The body is the see-through dust tube of a stick vacuum's bin, 100,000 a year, under 25 kPa suction, 40 N thumb loads, drops and rinsing. With heights from the collar's outer face, 2.5 mm beyond the tube's shroud end, and distances from the axis, it takes a collar spigot 108.5 mm across up to 12.4 mm, held by radial screws at 9.5 mm with a seal above them, and at the far end a door with a 103.5 mm spigot from 186.3 mm up, turning 105 degrees on a 2.5 × 45 mm pin 60.5 mm behind the axis at 187.5 mm. In front it carries a runner's flanges, 43 mm over all; a rod 8.4 × 2 mm, 57.2 mm out, sliding 8 mm; the door's barb, hooked at 183 mm; a pawl pivot at 24.3 mm; 2 mm lever pins 62 mm out at 57.8 mm; and a button's trunnions 57.6 mm out at 96 mm, 11.2 mm left of centre.

Dirt must show and the tube gets dropped, so I mould it in clear polycarbonate. The spigot plus 0.25 mm of play gives a 109 mm bore. A 2 mm wall, held round at both ends, buckles at about 150 kPa, six times the suction.

The bore narrows by 0.5 degrees a side so that the long core draws. Near the door it closes to a 104 mm bead, which centres the door's spigot, and the mouth beyond flares to let the spigot swing in.

Rails, rod keepers, lever lugs, pivot boss and button forks all grow from the front wall, so nothing has to be fixed on. They widen toward the wall to release from the slide. Hooks that face the wall are freed by lifters in that slide. Only the collar's screw holes go through, and they lie outside the seal. Spring seats are sunk into the front, which leaves the wall about 1.2 mm thick at the thinnest one.

The model, in FreeCAD:

```python
"""Body."""

from math import atan2, cos, radians, sin, tan

import FreeCAD as App
import Part
from FreeCAD import Vector

DRAFT, PLAY, WALL, RIB = 0.5, 0.25, 2, 1.5
BIN_R, RIM_R, BODY_Z, SEAM_Z = 56.5, 55.4, (2.5, 192.4), 164
BORE_R, BEAD_R, BEAD_Z, ROOT_Y = BIN_R - WALL, 52, (181.5, 188), 42
BAFFLE_R, BAFFLE_T, BAFFLE_Z, BAFFLE_ANGLE = 46, 1.2, (125, 177), -110
RAIL_X, RAIL_Y, RAIL_Z, FLANGE_X = (16.5, 18.5), 63, 76, 21.5
LEAD_X, LEAD_Y, LEAD_Z, SHOE_Z, RIDGE_X, RIDGE_Y = (15.2, 17), 61.3, (23, 71), 34, (15, 19), 55
GUARD_X, GUARD_TOP_X, GUARD_Z, LEDGE_Z = (6, 26), 19, (189.7, 195), 191
PANEL_X, PANEL_Z, PIP_AT = (7.5, 15.5), (191.5, 194), (10, 16)
BED_Y, SKID_X, KEEPER_Y, KEEPER_X, GUIDE_Z = 57, (3.2, 4.7), 61.4, (1.3, 6.4), (49, 73.5)
FOOT_KEEPER_Z, TIP_KEEPER_Z, LIP_Z = (38.5, 41.2), (175.3, 178.3), (183, 186.5)
PLINTH_X, PLINTH_Z, LUG_X, EYE_R = (27.4, 35.8), (53, 67.4), (29.7, 33.7), 2.7  # lugs inside the lever's ends
SCREW_Y = 57.3
SCREW_Z = 9.5
SCREW_BOSS_D = 7
SPUR_AT = (-1.5, 14)
BARB = 1.2
LAND = 0.4
HINGE_Y, HINGE_Z, KNUCKLE_R, KNUCKLE_X, OPEN = 60.5, 187.5, 3.3, (14.2, 18.4), 105  # hinge
COWL_R = 3.6
HEEL = (9, 12)
CRADLE_X = (6.5, 11.7)
HINGE_PIN, LEVER_PIN = dict(d=2.5, length=45, knurl=3.5), dict(d=2, length=9, knurl=1.8)
ROD_W = 8.4
ROD_Y = (57.2, 59.2)
BOX_Y = 63.8
BOX_Z = (126.5, 154)
PEG_W = 4
PEG_Y = 57.9
PEG_Z = (67, 70)
LEVER_Y = (58, 67)
FIN_Z = 57.8
AXLE_Y = 62
ROCK = 12
WELL_D, WELL_Z = (5, 7.2), 63.7  # wells of the lever's springs
PIVOT_Z, PIVOT_D, PIVOT_Y, PAWL_Y = 24.3, 5, 64.5, 57.4
HUB_D = 11
LOBE_H = 4.3
SWING = 75
POST_D = 3
POST_AT = 11.2
CHAMBER_D = 8
LEG_ANGLE = 37
BUTTON_X, BUTTON_Y, BUTTON_Z, CLASP_Z, CLASP_GRIP = -11.2, 57.6, 96, (108, 111), 0.9
BUTTON_W = 8.6
BUTTON_L = 25.5
BUTTON_H = (2.1, 4.1)
KNEE = 15.2
RISE = 1.6
TOOTH_H = 7.5
TAIL_W = 3.6
TAIL_L = 5.2
TRUNNION_D = 3
TRUNNION_L = 9
FORK_Z, SILL_Y, CLIP_Y, CLIP_GRIP = (-4.3, 3.2), 55.8, 60.8, 1  # forks of the trunnions, and legs of the tail's clip
PRESS, CUP_AT, CUP_D, CUP_Y = 12, 18, (5.4, 7.4), 54.1  # travel and spring seats
LEAN = (15, 11)
ROD_SPRING = dict(wire=0.5, outer=4.8, active_coils=15, free_length=22, fitted_length=18.8)
LEVER_SPRING = dict(wire=0.8, outer=4.6, active_coils=7, free_length=12, fitted_length=10.5)
PAWL_SPRING = dict(wire=0.7, radius=3.3, pitch=-0.75, wound=3 * 360 + 142, legs=(12, 3.7), tang=4, free=8)
DOOR_SPRING = dict(wire=0.9, radius=2, pitch=1, wound=20 * 360 + 90 - sum(LEAN), legs=(4.8, 6.2), free=-115)
HEAD_D = 4.2
CLEAR_D = 2.5
PIVOT_SCREW_L = 8
PIVOT_PILOT_D = 2.1
CHANNEL_X = ROD_W / 2 + PLAY
CHANNEL_Y = ROD_Y[1] + PLAY
PIN_D, PIN_L = HINGE_PIN["d"], HINGE_PIN["length"]
BEAD_CREST = (BEAD_R - 0.05, BEAD_Z[0] + RIB)
WELL_X, WELL_Y = sum(LUG_X) / 2, LEVER_Y[0] - LEVER_SPRING["fitted_length"]
SPRING_Z = BOX_Z[0] + RIB
ABUTMENT_Z, CUP_Z = SPRING_Z + ROD_SPRING["fitted_length"], BUTTON_Z + CUP_AT
SIDES = (1, -1)


def front(y):
    return App.Placement(Vector(0, -y, 0), App.Rotation(Vector(1, 0, 0), 90))


def side(x):
    return App.Placement(Vector(x, 0, 0), App.Rotation(Vector(1, 1, 1), 120))


def level(z):
    return App.Placement(Vector(0, 0, z), App.Rotation())


def shifted(plane, at, turn=0):
    """The plane with its origin moved to a point on it, then turned about its normal."""
    return plane.multiply(App.Placement(Vector(at[0], at[1], 0), App.Rotation(Vector(0, 0, 1), turn)))


def across(width, middle=0):
    return middle - width / 2, middle + width / 2


def rect(us, vs):
    (u0, u1), (v0, v1) = sorted(us), sorted(vs)
    return [(u0, v0), (u1, v0), (u1, v1), (u0, v1)]


def outline(plane, corners, grow=0, height=0):
    """A counterclockwise polygon, its sides moved out by grow; a corner with a third number is rounded to that radius."""
    bends = []
    for i, (u, v, *radius) in enumerate(corners):
        (u0, v0), (u1, v1) = corners[i - 1][:2], corners[(i + 1) % len(corners)][:2]
        a, b = atan2(v - v0, u - u0), atan2(v1 - v, u1 - u)
        miter = grow / (1 + cos(b - a))
        corner = Vector(u + miter * (sin(a) + sin(b)), v - miter * (cos(a) + cos(b)), height)
        bend = [corner]
        if radius:
            r, half = radius[0] + grow, (b - a) / 2
            before, after = Vector(cos(a), sin(a), 0), Vector(cos(b), sin(b), 0)
            inward = (after - before).normalize()
            length = r * abs(tan(half))
            bend = [corner - before * length, corner + inward * (r / abs(cos(half)) - r), corner + after * length]
        bends.append([plane.multVec(point) for point in bend])
    edges = []
    for i, bend in enumerate(bends):
        edges.append(Part.LineSegment(bends[i - 1][-1], bend[0]).toShape())
        if len(bend) > 1:
            edges.append(Part.Arc(*bend).toShape())
    return Part.Wire(edges)


def ring(*corners):
    return Part.Face(outline(front(0), corners)).revolve(Vector(0, 0, 0), Vector(0, 0, 1), 360)


def prism(plane, corners, depth, both=False):
    start, length = (-depth, 2 * depth) if both else (0, depth)
    face = Part.Face(outline(plane, corners, 0, start))
    return face.extrude(plane.Rotation.multVec(Vector(0, 0, length)))


def tapered(plane, corners, depth, angle=DRAFT):
    """An extrusion that narrows by the draft."""
    end = outline(plane, corners, -abs(depth) * tan(radians(angle)), depth)
    return Part.makeLoft([outline(plane, corners), end], True, True)


def flared(plane, corners, depth):
    """A boss drawn from its top, or a pocket from its floor: it widens by the draft."""
    return tapered(plane, corners, depth, -DRAFT)


def cone(plane, d, at, depth, angle=-DRAFT):
    """A round boss or pocket, which widens by the draft unless told otherwise."""
    start, end = d / 2, d / 2 - abs(depth) * tan(radians(angle))
    foot, way = plane.multVec(Vector(at[0], at[1], 0)), plane.Rotation.multVec(Vector(0, 0, depth))
    return Part.makeCone(start, end, abs(depth), foot, way)


def drill(plane, d, at, reach):
    """A straight round hole that reaches equally far to both sides of the plane."""
    foot, way = plane.multVec(Vector(at[0], at[1], -reach)), plane.Rotation.multVec(Vector(0, 0, 1))
    return Part.makeCylinder(d / 2, 2 * reach, foot, way)


def boss(corners, y):
    """A boss that grows out of the front of the body."""
    return flared(front(y), corners, ROOT_Y - y)


def stud(d, at, y):
    """A round boss on the front of the body."""
    return cone(front(y), d, at, ROOT_Y - y)


def bore_at(z):
    return BORE_R - (z - BODY_Z[0]) * tan(radians(DRAFT))


def bore():
    """The room in the body; a bead centres the door end on the door's spigot, which swings in past a flared mouth."""
    (bottom, rim), (z0, z1) = BODY_Z, BEAD_Z
    return ring((0, bottom), (BORE_R, bottom), (bore_at(z0), z0), BEAD_CREST, (BEAD_R, z1), (RIM_R - RIB, rim), (0, rim))


def hinge_pocket():
    # The room for the door spring between the knuckles
    floor = level(HINGE_Z - COWL_R)
    pocket = flared(floor, rect(across(2 * KNUCKLE_X[0]), (ROOT_Y, HINGE_Y + COWL_R)), 2 * COWL_R)
    return pocket.cut(cone(floor, 2 * (RIM_R + PLAY), (0, 0), 2 * COWL_R, DRAFT))


bottom, rim = BODY_Z

# Guard beside the catch
(x0, x1), (z0, z1) = GUARD_X, GUARD_Z
body = boss([(x0, z0), (x1, z0 + 0.2), (x1, LEDGE_Z + 0.2), (GUARD_TOP_X, z1), (x0, z1)], RAIL_Y)
body = body.cut(flared(level(LEDGE_Z), rect((0, x1 + 1), (WALL - RAIL_Y, 0)), 5))
body = body.cut(flared(front(RAIL_Y - 0.6), rect(PANEL_X, PANEL_Z), 1))

# Rail for the runner: a ridge, a lead with its shoe, and beyond the lever the web and flange, with lead-ins
x1, (web, flank), (toe, start) = LEAD_X[1], RAIL_X, LEAD_Z
body = body.fuse(boss(rect(RIDGE_X, (bottom + 0.5, start + 0.5)), RIDGE_Y))
body = body.fuse(
    boss([(web, start), (x1 + 0.3, start), (flank, RAIL_Z), (flank, z0 + 0.5), (web, z0 + 0.5)], RAIL_Y)
)
body = body.cut(prism(side(0), [(-LEAD_Y, 0), (-LEAD_Y, start), (-RAIL_Y, RAIL_Z), (-RAIL_Y, 0)], FLANGE_X))
body = body.fuse(boss(rect(LEAD_X, (toe + 0.5, start + 1)), BED_Y - 0.7))
body = body.fuse(
    boss([(web, toe), (flank - 0.8, toe), (flank, toe + WALL), (flank, SHOE_Z, 0.8), (web, SHOE_Z)], LEAD_Y)
)
flange = [(x1, start + 0.5), (FLANGE_X, RAIL_Z), (FLANGE_X, z0 + 0.5), (x1, z0 + 0.5)]
body = body.fuse(prism(front(LEAD_Y), flange, -RIB))

# The rod's skid, guide wall and tip keeper
body = body.fuse(boss(rect(SKID_X, (FOOT_KEEPER_Z[0] - 0.2, TIP_KEEPER_Z[1])), BED_Y))
wall = [(CHANNEL_X + 0.05, TIP_KEEPER_Z[0]), (KEEPER_X[1], TIP_KEEPER_Z[0], 1), (KEEPER_X[1], z0 + 1),
        (CHANNEL_X + 0.2, z0 + 1)]
body = body.fuse(boss(wall, KEEPER_Y))
inner, reach = side(KEEPER_X[0]), CHANNEL_X + 0.5 - KEEPER_X[0]
body = body.fuse(prism(inner, rect((-KEEPER_Y, -CHANNEL_Y), TIP_KEEPER_Z), reach))

# Lip for the door's barb; past a short land, its slope throws the freed barb clear
(low, high), clear = LIP_Z, BARB + 0.1 - KEEPER_Y
lip = [(-KEEPER_Y, low), (-CHANNEL_Y, low), (-CHANNEL_Y, high), (clear, high), (-KEEPER_Y, low + LAND)]
body = body.fuse(prism(inner, lip, reach))

# Plinth of the lever, whose foot and sloping cap are its stops
low, high = PLINTH_Z
body = body.fuse(boss(rect(PLINTH_X, (low, FIN_Z - EYE_R + 0.2)), LEVER_Y[0]))
body = body.fuse(boss(rect(PLINTH_X, (WELL_Z, high)), LEVER_Y[0]))
body = body.fuse(stud(WELL_D[1], (WELL_X, WELL_Z), LEVER_Y[0]))
rocked = shifted(side(WELL_X), (-AXLE_Y, FIN_Z), -ROCK)
body = body.cut(prism(rocked, rect((0, AXLE_Y - LEVER_Y[0]), (0, 12)), WELL_D[0], both=True))
tip = AXLE_Y + EYE_R
lug = boss(rect(LUG_X, across(2 * EYE_R, FIN_Z)), tip)
tip_edges = [
    edge for edge in lug.Edges
    if all(abs(vertex.Y + tip) < 1e-5 for vertex in edge.Vertexes)
    and abs(edge.Vertexes[0].Z - edge.Vertexes[-1].Z) < 1e-5
]
body = body.fuse(lug.makeFillet(EYE_R - 0.2, tip_edges))
body = body.cut(drill(side(WELL_X), LEVER_PIN["d"] + 0.2, (-AXLE_Y, FIN_Z), WELL_D[0]))
body = body.cut(cone(front(WELL_Y), WELL_D[0], (WELL_X, WELL_Z), LEVER_Y[0] - WELL_Y))
body = body.fuse(body.mirror(Vector(0, 0, 0), Vector(1, 0, 0)))

# The tube, with a fine seam and a pip between the rails
body = body.fuse(ring((0, bottom), (BIN_R, bottom), (RIM_R, rim), (0, rim)))
seam = Part.Face(Part.Wire(Part.makeCircle(0.5, Vector(RIM_R, 0, SEAM_Z), Vector(0, -1, 0))))
seam = seam.revolve(Vector(0, 0, 0), Vector(0, 0, 1), 36)
seam.rotate(Vector(0, 0, 0), Vector(0, 0, 1), -108)
body = body.fuse(seam)
body = body.fuse(stud(RIB, PIP_AT, BIN_R))

# The rod's foot keeper and side guide
body = body.fuse(boss(rect(across(ROD_W), FOOT_KEEPER_Z), BED_Y))
body = body.fuse(boss(rect((CHANNEL_X + 0.05, KEEPER_X[1]), FOOT_KEEPER_Z), KEEPER_Y))
body = body.fuse(prism(inner, rect((-KEEPER_Y, -CHANNEL_Y), FOOT_KEEPER_Z), reach))
body = body.fuse(boss(rect((-CHANNEL_X - RIB, -CHANNEL_X - 0.05), GUIDE_Z), ROD_Y[1]))
body = body.fuse(boss(rect(across(PEG_W), PEG_Z), PEG_Y))

# Abutment and bed of the rod spring
body = body.fuse(
    boss(rect(across(ROD_SPRING["outer"] - 0.2), (ABUTMENT_Z, ABUTMENT_Z + WALL)), BOX_Y - RIB - 0.4)
)
body = body.fuse(boss(rect(across(RIB), (SPRING_Z, ABUTMENT_Z + 1)), BED_Y))

# Pivot boss and thrust ring of the pawl, its stop post, and a lower post: the spring's leg lies between them
pivot, leg = (0, PIVOT_Z), PAWL_SPRING["radius"] - PAWL_SPRING["wire"] / 2
body = body.fuse(stud(PIVOT_D, pivot, PIVOT_Y))
body = body.cut(cone(front(PIVOT_Y), PIVOT_PILOT_D + 0.1, pivot, -PIVOT_SCREW_L - 0.6, DRAFT))
y = PAWL_Y - 0.1
thrust_ring = (
    stud(HUB_D, pivot, y)
    .cut(cone(front(y), CHAMBER_D, pivot, ROOT_Y - y, DRAFT))
    .cut(tapered(front(y), rect((0, HUB_D), (PIVOT_Z - 2.2, PIVOT_Z + 1)), ROOT_Y - y))
)
body = body.fuse(thrust_ring)
for turn, at, y in (
    (-SWING, (POST_D / 2, POST_AT), PAWL_Y + LOBE_H - 0.4),
    (LEG_ANGLE, (POST_AT - RIB, POST_D / 2 - leg), PAWL_Y + 1),
):
    turned = shifted(front(y), pivot, turn)
    body = body.fuse(cone(turned, POST_D, at, ROOT_Y - y))

# Spring cup of the release button, whose sloping rim is its stop
body = body.fuse(stud(CUP_D[1], (BUTTON_X, CUP_Z), BUTTON_Y))
back, seat = BUTTON_H[0], TRUNNION_D + 0.2
plate = [(-back, 0), (-back, KNEE), (-back - RISE, BUTTON_L), (-TOOTH_H, BUTTON_L), (-TOOTH_H, 0)]
pressed = shifted(side(BUTTON_X), (-BUTTON_Y, BUTTON_Z), -PRESS)
body = body.cut(prism(pressed, plate, BUTTON_W / 2, both=True))
body = body.cut(cone(front(CUP_Y), CUP_D[0], (BUTTON_X, CUP_Z), TOOTH_H))

# Its forks, which take the load along the bin both ways, its clasps, and the springy clip over its tail
for hand in SIDES:
    neck, edge = BUTTON_X + hand * (TAIL_W / 2 + PLAY), BUTTON_X + hand * (BUTTON_W / 2 + PLAY)
    fork = rect((neck, neck + hand * WALL), (BUTTON_Z + FORK_Z[0], BUTTON_Z + FORK_Z[1]))
    body = body.fuse(boss(fork, BUTTON_Y + 1.3))
    body = body.fuse(boss(rect((edge, edge + hand * 2.1), CLASP_Z), RAIL_Y))
    grip = rect((edge - hand * (CLASP_GRIP + PLAY), edge + hand), CLASP_Z)
    body = body.fuse(prism(front(RAIL_Y), grip, BUTTON_Y + BUTTON_H[1] - RAIL_Y))
x = BUTTON_X - TRUNNION_L / 2
lower, upper = Vector(x, -BUTTON_Y, BUTTON_Z - seat / 2), Vector(x, -BUTTON_Y, BUTTON_Z + seat / 2)
mouth = Vector(0, -seat, 0)
trunnion = Part.Wire([
    Part.LineSegment(lower + mouth, lower).toShape(),
    Part.Arc(lower, Vector(x, seat / 2 - BUTTON_Y, BUTTON_Z), upper).toShape(),
    Part.LineSegment(upper, upper + mouth).toShape(),
    Part.LineSegment(upper + mouth, lower + mouth).toShape(),
])
body = body.cut(Part.Face(trunnion).extrude(Vector(TRUNNION_L, 0, 0)))
end, barb = BUTTON_Z - TAIL_L - PLAY, BUTTON_Z - TAIL_L + CLIP_GRIP
body = body.fuse(boss(rect(across(TAIL_W + 2.6, BUTTON_X), (end - 1, end)), RAIL_Y))
body = body.cut(prism(level(end), rect(across(TAIL_W, BUTTON_X), (-CLIP_Y, -SILL_Y)), RIB, both=True))
body = body.fuse(boss(rect(across(TAIL_W, BUTTON_X), (end - 4, barb)), SILL_Y))
clip = [(-CLIP_Y, end - 0.5), (-CLIP_Y, barb), (-CLIP_Y - LAND, barb), (-RAIL_Y, end - 0.1)]
body = body.fuse(prism(side(BUTTON_X), clip, TAIL_W / 2, both=True))

# Bosses of the collar screws, front and rear, and by the front one a spur that stops the pawl's backward swing
body = body.fuse(stud(3, SPUR_AT, SCREW_Y + WALL))
for hand in SIDES:
    body = body.fuse(cone(front(hand * (SCREW_Y + WALL)), SCREW_BOSS_D, (0, SCREW_Z), -hand * 5))
    body = body.cut(cone(front(hand * SCREW_Y), HEAD_D + 0.4, (0, SCREW_Z), hand * 3))
body = body.cut(drill(front(0), CLEAR_D, (0, SCREW_Z), SCREW_Y))

# Hinge knuckles on a shelf that seats the spring, and the ledge that stops the door's heels
hinge = shifted(side(0), (HINGE_Y, HINGE_Z))
r, low, root = KNUCKLE_R, -COWL_R - RIB, ROOT_Y - HINGE_Y
knuckle = [(root, low), (-WALL, low), (-WALL, -r), (r, -r, r - 0.1), (r, r, r - 0.1), (root, r)]
for hand in SIDES:
    body = body.fuse(tapered(hinge, knuckle, hand * KNUCKLE_X[1]))
    opened = shifted(side(hand * PIN_L / 2), (HINGE_Y, HINGE_Z), -OPEN)
    body = body.fuse(flared(opened, rect(HEEL, (root, -r)), -hand * PIN_L / 2))
body = body.cut(hinge_pocket())

# Two cradles hold the spring's coil in line for the pin, and two more keep it endwise
for x in (hand * x for hand in SIDES for x in CRADLE_X):
    cradle = rect(across(RIB, x), (BEAD_R, HINGE_Y + COWL_R + 0.1))
    body = body.fuse(tapered(level(HINGE_Z - COWL_R - 0.1), cradle, COWL_R))
coil = 2 * DOOR_SPRING["radius"] + DOOR_SPRING["wire"]
body = body.cut(drill(hinge, coil + 0.4, (0, 0), CRADLE_X[0] + RIB))
body = body.cut(drill(hinge, PIN_D + 0.2, (0, 0), PIN_L / 2))
body = body.cut(bore())

# Baffle on the bore, which calms the swirl over the settled dirt
low, high = BAFFLE_Z
baffle = ring((BORE_R, low), (BORE_R, BEAD_CREST[1]), BEAD_CREST, (BAFFLE_R, high), (BAFFLE_R + 0.5, low + 9, 5))
blade = shifted(level(low), (0, 0), BAFFLE_ANGLE)
baffle = baffle.common(flared(blade, rect((0, BIN_R), across(BAFFLE_T)), rim - low))
body = body.fuse(baffle)

result = body.removeSplitter()
Part.show(result)
```
